- Drives the gear that rolls a C-arm round a patient, and holds it when the brakes are on.
- Datum: the shoulder of the gearbox's 40 mm shaft, counted towards the shaft's end.
- Shaft: ends at 54.5 mm. It has a 12 mm wide key, 50.5 mm long and 3 mm proud, and an M6 thread in its end for a washer 50 mm across and 4.5 mm thick.
- Gear: 76 teeth, module 4, 20°, its teeth from 34 to 60 mm, axes 190 mm apart.
- A needle bearing without inner ring, for a 60 mm journal, sits from 6 to 31 mm.
- A plate on the gear's front turns past from 60 mm on, out to 180 mm from the gear's axis. A cover stands at 63 mm.
- Tooth force: 5.8 kN standing, 13 kN at the drive's peak, both ways.
- Greased, indoors. 300 a year.

A centre distance of 190 mm with 76 teeth leaves 19 for the pinion. The teeth are 26 mm wide, 25 mm of it in mesh, and the standing load stresses their roots to about 5.8 kN / (25 × 4) × 2.9 = 168 N/mm².

The needles run straight on the hub, so it must be as hard as a bearing race. 16MnCr5 is turned, broached and hobbed soft, then case-hardened, and the 60 mm journal and the bore are ground. The journal is smaller than the 66 mm root circle, which lets the hob run out over it.

The part is 59 mm long, from the shoulder to 1 mm short of the plate on the gear. A recess 52 mm across and 4 mm deep takes the washer. At 4.5 mm deep, its floor would be level with the shaft's end at 54.5 mm, so the washer could seat on the shaft and leave the pinion loose endways. At 4 mm the washer has 0.5 mm to pull up, and its face, at 59.5 mm, still clears the plate on the gear by 0.5 mm. The key's flank carries 221 N·m / 20 mm over 50.5 × 3 mm, about 73 N/mm².

The model, in CadQuery:

```python
"""Pivot pinion. The teeth carry 5.8 kN with the arc level and 13 kN at the drive's peak; the needle bearing on its hub takes that off the gearbox's shaft.
Both brakes hold through it: the standing load stresses the teeth's roots to 168 N/mm2 and the key's flank to 73, a sixth of what breaks them.
Built from its toothed end: z = 0 lies 59 from the shaft's shoulder, and z runs back towards the shoulder."""

import math
import cadquery as cq

KEYWAYS = {12: (4, 7.8), 14: (5, 9.3), 19: (6, 12.3), 25: (8, 15.8), 40: (12, 23.3)}  # DIN 6885 by shaft: width, and reach from the axis
MODULE, BACKLASH, TOOTH_WIDTH = 4, 0.15, 26
PIVOT_TEETH = 19
PINION_BORE, PINION_LENGTH, PINION_RECESS = 40, 59, (52, 4)  # the recess's floor lies 0.5 beyond the shaft's end, so that the washer clamps the pinion
HUB_D = 60


def polar(r, angle):
    return r * math.cos(math.radians(angle)), r * math.sin(math.radians(angle))


def gear(teeth, width):
    """Involute teeth of 20 degrees, with the root radius that a hob leaves; tooth 0 is centred on +x."""
    pitch = MODULE * teeth / 2
    base, tip, root = pitch * math.cos(math.radians(20)), pitch + MODULE, pitch - 1.25 * MODULE

    def half_angle(r):
        roll, mesh = math.acos(min(base / r, 1)), math.radians(20)
        return math.degrees((math.pi * MODULE / 2 - BACKLASH) / (2 * pitch) + math.tan(mesh) - mesh - math.tan(roll) + roll)

    profile = cq.Workplane("XY").moveTo(*polar(root, -half_angle(root)))
    for k in range(teeth):
        middle = 360 * k / teeth
        up, down = ([polar(r, middle + side * half_angle(r)) for r in (root, base, pitch, tip)] for side in (-1, 1))
        if k > 0:
            profile = profile.lineTo(*up[0])
        profile = (
            profile.lineTo(*up[1])
            .threePointArc(up[2], up[3])
            .lineTo(*down[3])
            .threePointArc(down[2], down[1])
            .lineTo(*down[0])
        )
    return (
        profile.close()
        .extrude(width)
        .edges("|Z")
        .filter(lambda e: math.hypot(e.Center().x, e.Center().y) < root + 0.01)
        .fillet((0.38 + 3 / teeth) * MODULE)
    )


def keyway(d, length):
    """In a hub, on its +x side."""
    width, reach = KEYWAYS[d]
    return cq.Workplane("XY").box(reach, width, length, centered=(False, True, False))


hub = cq.Workplane("XY").circle(HUB_D / 2).extrude(PINION_LENGTH).faces(">Z").edges().chamfer(1)
recess = cq.Workplane("XY").circle(PINION_RECESS[0] / 2).extrude(PINION_RECESS[1])

result = (
    gear(PIVOT_TEETH, TOOTH_WIDTH)
    .union(hub)
    .faces(">Z")
    .workplane(origin=(0, 0, 0))
    .hole(PINION_BORE)
    .faces(">Z")
    .edges(cq.selectors.RadiusNthSelector(0))
    .chamfer(0.5)
    .cut(recess)
    .cut(keyway(PINION_BORE, PINION_LENGTH))
)
```
